An aluminium channel in a classroom robot arm has a 56 x 24 mm opening in its back, which needs a cover that comes off without tools. The channel is 37 mm wide outside, with 5 mm corner radii. Its flat back is the datum, centred on the opening. In each side are two round-ended slots, 10 mm long along the channel and 2.5 mm high, centred 8.5 mm below the back and 23 mm either way from the middle. The load is no more than handling and knocks. Plan for 300 a year.

At 300 a year a mould would not pay, so the cover is sintered in black PA12, which is also springy enough to snap on. It is 65 mm long, to lap over the opening at both ends. Its skirts go 11 mm down the sides, far enough to hide the slots, and 0.1 mm of play on each side lets it slide on.

Four barbs, 8.2 mm long, stand 0.7 mm in from the skirts and catch about 0.6 mm behind the slots' upper edges. Their lower faces slope, so that pushing the cover down spreads the skirts. The roof is hollowed to about 2 mm so that it bends as the barbs ride over the channel. The barbs' square tops do not ride out of the slots, so to free them a skirt has to be pulled about 0.6 mm outward. Under a plain skirt the gap is 0.1 mm, and a fingernail, about 0.5 mm thick, would not go in. Each skirt therefore has a recess inside its lower edge, midway between the barbs, 30 mm long, 3 mm high and 1 mm deep. It opens the gap to 1.1 mm, is long enough for a nail to pull close to each barb in turn, and leaves 1.4 mm of wall.

The top is slightly crowned, with rounded edges and a 30 x 10 mm slot in the middle.

The part in CadQuery (millimetres):

```python
"""Upper cover. It runs along z; the channel's back lies at y = 0, and the cover's top is toward +y."""

import cadquery as cq

SHEET, BEND_R = 2.5, 2.5
UPPER_HALF = 18.5
COVER_WALL, COVER_SKIRT, COVER_EDGE, COVER_CROWN, COVER_CORNER, COVER_SLOT_W = 2.5, 11, 3.5, 5.5, 3, 10
UPPER_COVER_L = 65
UPPER_COVER_SLOT = 30
CATCH_W = 2.5
CATCH_DOWN = 8.5
CATCH_PITCH = 46
BARB_L = 8.2
BARB_H = 0.7
BARB_LAND = 0.4
COVER_PLAY = 0.1
COVER_ROOF = 2  # hollowed to this, so that the roof springs as the barbs ride over the channel
NAIL_L, NAIL_H, NAIL_DEPTH = 30, 3, 1  # the recess for a fingernail in each skirt
half = UPPER_HALF
length = UPPER_COVER_L
slot = UPPER_COVER_SLOT

outer, inner = half + COVER_WALL, half + COVER_PLAY
cover = (
    cq.Workplane("XY")
    .moveTo(-outer, COVER_EDGE)
    .lineTo(-outer, -COVER_SKIRT)
    .lineTo(outer, -COVER_SKIRT)
    .lineTo(outer, COVER_EDGE)
    .threePointArc((0, COVER_CROWN), (-outer, COVER_EDGE))
    .close()
    .extrude(length / 2, both=True)
    .edges("|Z").edges(">Y").fillet(COVER_CORNER)
    .faces("|Z").edges("not <Y").fillet(COVER_WALL / 2)
)
channel = (
    cq.Workplane("XY")
    .box(2 * inner, 3 * COVER_SKIRT, 2 * length)
    .edges("|Z").fillet(BEND_R + SHEET)
    .translate((0, -3 * COVER_SKIRT / 2, 0))
)
cover = cover.cut(channel)
cover = cover.cut(cq.Workplane("XZ").slot2D(slot, COVER_SLOT_W, 90).extrude(-COVER_CROWN - 1))

wide, eaves = half - COVER_ROOF, (COVER_EDGE + COVER_CROWN) / 2 - COVER_ROOF - 0.2
hollow = (
    cq.Workplane("XY")
    .moveTo(-wide, eaves)
    .lineTo(-wide, -BEND_R)
    .lineTo(wide, -BEND_R)
    .lineTo(wide, eaves)
    .threePointArc((0, COVER_CROWN - COVER_ROOF), (-wide, eaves))
    .close()
    .extrude(length / 2 - COVER_WALL, both=True)
)
cover = cover.cut(hollow)

# recesses inside the skirts' lower edges, where a fingernail pulls them outward
nails = (
    cq.Workplane("XY")
    .box(2 * (inner + NAIL_DEPTH), NAIL_H, NAIL_L)
    .translate((0, NAIL_H / 2 - COVER_SKIRT, 0))
)
cover = cover.cut(nails)

ledge, foot = CATCH_W / 2 - COVER_PLAY - CATCH_DOWN, -CATCH_W / 2 - CATCH_DOWN
for k in (-1, 1):  # barbs that snap into the slots in the channel's sides
    barb = (
        cq.Workplane("XY", origin=(0, 0, k * CATCH_PITCH / 2))
        .polyline([(inner - BARB_H, ledge), (inner - BARB_H, ledge - BARB_LAND), (inner, foot), (inner, ledge)])
        .close()
        .extrude(BARB_L / 2, both=True)
    )
    cover = cover.union(barb).union(barb.mirror("YZ"))

result = cover
```
